- Closes the throat of a lifting hook, so that a slack sling cannot slip out. It never carries the load.
- Turns on a 3 mm rivet through a lug on the hook, 12.6 mm wide. Datum: the rivet's axis. The lug's round end reaches 5 mm from it.
- When shut, it must rest against the inside of the hook's tip, about 34 mm from the datum. It opens inward by 72°, by thumb or by the sling.
- A torsion spring, 6.4 mm across its coils, sits round the rivet inside the part and pushes its back outward with about 0.7 N at the tip.
- Gets sideways knocks from links and bars up to 20 mm thick, in oil mist and dust.
- Both hooks of a hoist have one: 24,000 a year.

The latch needs little strength but must stay straight when a link knocks it, or it will miss the hook's tip. A channel gives that stiffness from 1 mm sheet. Its two sides also straddle the lug as hinge ears, and its back shields the spring.

I stamp it from DC01 in a progressive die, which notches, bends and parts it off, and then zinc plate it. At 24,000 a year this costs less than a casting.

Inside it is 13 mm wide, which leaves 0.2 mm on each side of the lug: free to turn, but too close to wander off the tip. The rivet holes are 3.2 mm. The back's inner face lies 5.5 mm from the rivet's axis and so clears the lug's round end by 0.5 mm and the coils by 2.3 mm.

It reaches 33 mm beyond the rivet, where the outer edge of its back meets the hook's tip. The sides are 11.5 mm deep at the hinge and taper to 3.5 mm at the end, so that the open latch takes little room from the sling.

CAD program (OpenSCAD, mm):

```openscad
// Latch.

$fn = 96;

LATCH_WIDTH = 15;
LATCH_LENGTH = 33;

LATCH_T = 1;
LATCH_WEB = 5.5;
LATCH_HEEL = -5;
LATCH_EDGE = [[LATCH_HEEL, LATCH_HEEL, 4.5], [LATCH_HEEL, 2.5, 4], [-0.5, 9, 5], [3, LATCH_LENGTH, 0.6]];

half = LATCH_WIDTH / 2;
back = LATCH_WEB + LATCH_T;
eps = 0.01;

function unit(v) = v / norm(v);

// Points of the arc with the radius r that rounds the corner p between a and b.
function corner(a, p, b, r) =
    r == 0 ? [p] :
    let (
        u = unit(a - p),
        v = unit(b - p),
        h = acos(u * v) / 2,
        c = p + unit(u + v) * r / sin(h),
        s = p + u * r / tan(h) - c,
        start = atan2(s.y, s.x),
        turn = (180 - 2 * h) * sign(u.y * v.x - u.x * v.y),
        n = ceil($fn * abs(turn) / 360)
    )
    [for (i = [0:n]) c + r * [cos(start + turn * i / n), sin(start + turn * i / n)]];

module oblong(x0, x1, y0, y1, r) {
    translate([x0 + r, y0 + r])
        offset(r = r)
            square([x1 - x0 - 2 * r, y1 - y0 - 2 * r]);
}

// Corners [x, y, radius].
module rounded_polygon(points) {
    n = len(points);
    xy = [for (p = points) [p.x, p.y]];
    polygon([
        for (i = [0:n - 1])
            each corner(xy[(i + n - 1) % n], xy[i], xy[(i + 1) % n], points[i][2])
    ]);
}

difference() {
    intersection() {
        translate([0, 0, LATCH_HEEL])
            linear_extrude(LATCH_LENGTH - LATCH_HEEL)
                difference() {
                    oblong(-10, back, -half, half, 2 * LATCH_T);
                    oblong(-12, LATCH_WEB, LATCH_T - half, half - LATCH_T, LATCH_T);
                }
        rotate([90, 0, 0])
            linear_extrude(2 * LATCH_WIDTH, center = true)
                rounded_polygon(concat(LATCH_EDGE, [[back + 1, LATCH_LENGTH, 0], [back + 1, LATCH_HEEL, 0]]));
    }
    rotate([90, 0, 0])
        cylinder(d = 3.2, h = LATCH_WIDTH + 2 * eps, center = true);
}
```
